The spout guides wine or beer from a flagon's mouth in one stream, with none down the outside. Use the rim plane and the jug's axis as datums.

It joins the front of a brass body, permanently and without leaks. The body's lip is 85 mm across at the rim. Below it a collar, about 79 mm across, runs down to 37 mm, and swirled flutes follow. The body's pouring opening is a V, 25 mm wide at the rim, ending in a 4 mm radius 25 mm down.

An 88 mm lid must seat on the body's rim alone. A cover on the lid reaches out over the spout, its flat underside 0.5 mm above the rim. The cover's flanks are at 33° to the centreline, and its rounded point is 65.4 mm from the axis. The gap under it may be 1.5 mm at most. Metal touching drink may hold 0.1% lead. The finish is tin, and 1,500 are needed yearly.

I make the spout a V trough whose plan matches the cover: 33° flanks and a 2.5 mm nose radius, 65.4 mm out. Its top is 0.4 mm below the rim, so the lid cannot rest on it, and the gap to the cover is 0.9 mm.

The trough starts flush with the edges of the body's opening and narrows toward the tip. There the wall is about 2.1 mm at its top edge; whether that is thin enough for the stream to break off needs a pouring test.

It is gravity cast in brass CC754S, face down, and fed through the land at its back. Milling removes the gate and fits the land to lip and collar with 0.1 mm for solder. The pointed lower end stays as cast and stands 0.3 mm clear of the flutes. The ribs on the nose are ornament.

CC754S exceeds the lead limit under its tin coat. That target is missed, and the alloy must change before use with drink.

CAD program (FreeCAD, mm):

```python
"""Spout."""

import math
import FreeCAD as App
import Part
from FreeCAD import Vector

SEAM = 0.1  # room for solder between machined faces; the tin goes on after soldering
CAST_ROOM = 0.3  # the same, beside a face that stays as cast
DRAFT, EDGE_BREAK, SECTIONS = 2, 0.3, 25
FOOT_H = 49
RIM_Z, RIM_R, LIP_H, COLLAR_H = 251, 42.5, 9, 37
BODY_H = RIM_Z - FOOT_H
LIP = [(39.4, -LIP_H), (41.5, -4.5), (RIM_R, -EDGE_BREAK)]
COLLAR = [(39.3, 1 - COLLAR_H), (39.5, -27), (39, -LIP_H - 0.5)]
FLUTES, TWIST, FIRST_CREASE = 10, 104, 6  # degrees; the crease is counted from the front, at the foot
FLUTE_ROWS = [(49.6, 1.2), (48.3, 1.6), (47.2, 1.7), (46.2, 1.7), (45.3, 1.7), (44.5, 1.7),
              (43.8, 1.7), (43.1, 1.7), (42.4, 1.7), (41.7, 1.7), (41, 1.7), (39.9, 1.1)]  # crest radius, depth; evenly spaced
NOTCH_W, NOTCH_APEX, NOTCH_R = 25, 32, 4  # pouring opening
BEAK_APEX, BEAK_H, BEAK_ANGLE = 67.5, 52, 33
BEAK_BACK, BEAK_BAND, BAND_LEAN, TIP_R = 34, 3.5, 0.7, 2.5
BEAK_DROP = 0.4  # under the rim, so that the lid seats on the lip alone
BEAK_OUTLINE = [(-18, 2), (0, -55.5), (18, 2)]  # its flanks end in a land, not in a feather edge
BEAK_ROWS = [(65, 2.5), (61, 5), (58.3, 6), (55.8, 4.8), (53.2, 1.8), (50.8, 1.2), (48.6, 1), (46.4, 0.8), (44, 0.6)]  # apex, nose radius; evenly spaced
RIBS = [(5.8, 61.4, 3.6, 1.4), (8.1, 59.2, 4.6, 1.5), (10.6, 57.3, 5.4, 1.8), (15.5, 54.4, 5.9, 4), (20, 53.5, 5.4, 1.8)]  # depth, reach, radius, half height
TROUGH = [(64.7, 1), (58.7, 2), (54.5, 2.5), (51, 2.5), (47.5, 2.5), (43, 2.5)]  # apex, radius; evenly spaced from the rim down; it runs out to a thin lip
TROUGH_H = 28


def polar(radius, angle):
    return radius * math.cos(math.radians(angle)), radius * math.sin(math.radians(angle))


def line(start, end):
    return Part.LineSegment(start, end).toShape()


def arc(start, middle, end):
    return Part.Arc(start, middle, end).toShape()


def loft(wires):
    return Part.makeLoft(wires, True, False, False, 8)


def flutes():
    sections = []
    for i, (radius, depth) in enumerate(FLUTE_ROWS):
        share = i / (len(FLUTE_ROWS) - 1)
        start, pitch = FIRST_CREASE - 90 + TWIST * share, 360 / FLUTES
        z = share * (BODY_H - COLLAR_H) - BODY_H
        outline = [
            arc(
                Vector(*polar(radius - depth, start + pitch * k), z),
                Vector(*polar(radius, start + pitch * (k + 0.5)), z),
                Vector(*polar(radius - depth, start + pitch * (k + 1)), z),
            )
            for k in range(FLUTES)
        ]
        sections.append(Part.Wire(outline))
    return loft(sections)


def neck(end):
    """Lip and collar as a solid; end is the point at which their profile stops below."""
    lip = [Vector(0, *point) for point in LIP]
    collar = [Vector(0, *point) for point in COLLAR]
    corners = [
        lip[-1],
        Vector(0, RIM_R - EDGE_BREAK, 0),
        Vector(0, 0, 0),
        Vector(0, 0, end[1]),
        Vector(0, *end),
        collar[0],
    ]
    edges = [line(a, b) for a, b in zip(corners, corners[1:])]
    edges += [arc(*collar), line(collar[-1], lip[0]), arc(*lip)]
    return Part.Face(Part.Wire(edges)).revolve(Vector(0, 0, 0), Vector(0, 0, 1), 360)


def rounded_triangle(half, top, apex, radius, z=0):
    """A triangle that stands on its rounded apex, symmetrical about the y axis."""
    lean = math.atan2(half, top - apex)
    centre = apex + radius / math.sin(lean)
    x, y = radius * math.cos(lean), centre - radius * math.sin(lean)
    right, left = Vector(half, top, z), Vector(-half, top, z)
    return Part.Wire([
        line(right, left),
        line(left, Vector(-x, y, z)),
        arc(Vector(-x, y, z), Vector(0, centre - radius, z), Vector(x, y, z)),
        line(Vector(x, y, z), right),
    ])


def notch():
    """The outline of the pouring opening, laid flat; it runs on above the rim."""
    return rounded_triangle(NOTCH_W, NOTCH_APEX, -NOTCH_APEX, NOTCH_R)


def drafted(outline):
    """Stand a flat outline up at the back of the beak and run it forward, narrowing by the draft."""
    length = BEAK_APEX - BEAK_BACK
    front = outline.makeOffset2D(-length * math.tan(math.radians(DRAFT)))
    solid = loft([outline, front.translated(Vector(0, 0, length))])
    return solid.rotated(Vector(0, 0, 0), Vector(1, 0, 0), 90).translated(Vector(0, -BEAK_BACK, 0))


def eased(rows):
    """Sections for a loft: the share of its length, and the two sizes on a smooth curve through evenly spaced rows."""
    long = 1000  # so long that the sizes hardly add to the curve's length
    curve = Part.BSplineCurve()
    curve.interpolate([Vector(long * i / (len(rows) - 1), *row) for i, row in enumerate(rows)])
    points = curve.toShape().discretize(SECTIONS)
    return [(i / (SECTIONS - 1), point.y, point.z) for i, point in enumerate(points)]


def vee(depth, apex, radius):
    """A level section of the beak."""
    half = (apex - BEAK_BACK) * math.tan(math.radians(BEAK_ANGLE))
    return rounded_triangle(half, -BEAK_BACK, -apex, radius, -depth)


def spout_wall(room):
    """What the spout sits on: its sealing land is milled to lip and collar, its dry point lies as cast over the flutes."""
    milled = neck((COLLAR[0][0], -BEAK_H - 1)).translated(Vector(0, -room, 0))
    return milled.fuse(flutes().translated(Vector(0, -CAST_ROOM, CAST_ROOM)))


def trough():
    """The room in the beak, flush with the edges of the pouring opening."""
    room = loft([vee(share * TROUGH_H, *row) for share, *row in eased(TROUGH)])
    return room.common(drafted(notch()))


def beak():
    """The spout as a solid."""
    form = loft([vee(BEAK_BAND + share * (BEAK_H - BEAK_BAND), *row) for share, *row in eased(BEAK_ROWS)])
    form = form.fuse(loft([vee(BEAK_DROP, BEAK_APEX, TIP_R), vee(BEAK_BAND, BEAK_APEX - BAND_LEAN, TIP_R)]))
    for depth, reach, radius, height in RIBS:
        centre = Vector(0, radius - reach, -depth)
        top, bottom = centre + Vector(0, 0, height), centre - Vector(0, 0, height)
        ellipse = Part.Ellipse(centre + Vector(0, radius, 0), top, centre)
        half = Part.ArcOfEllipse(ellipse, -math.pi / 2, math.pi / 2).toShape()
        rib = Part.Face(Part.Wire([half, line(top, bottom)])).revolve(centre, Vector(0, 0, 1), 360)
        form = form.fuse(rib)
    corners = [Vector(x, y, 0) for x, y in BEAK_OUTLINE]
    outline = Part.makePolygon(corners + corners[:1])
    return form.common(drafted(outline))


result = beak().cut(spout_wall(SEAM)).cut(trough()).removeSplitter()
Part.show(result)
```
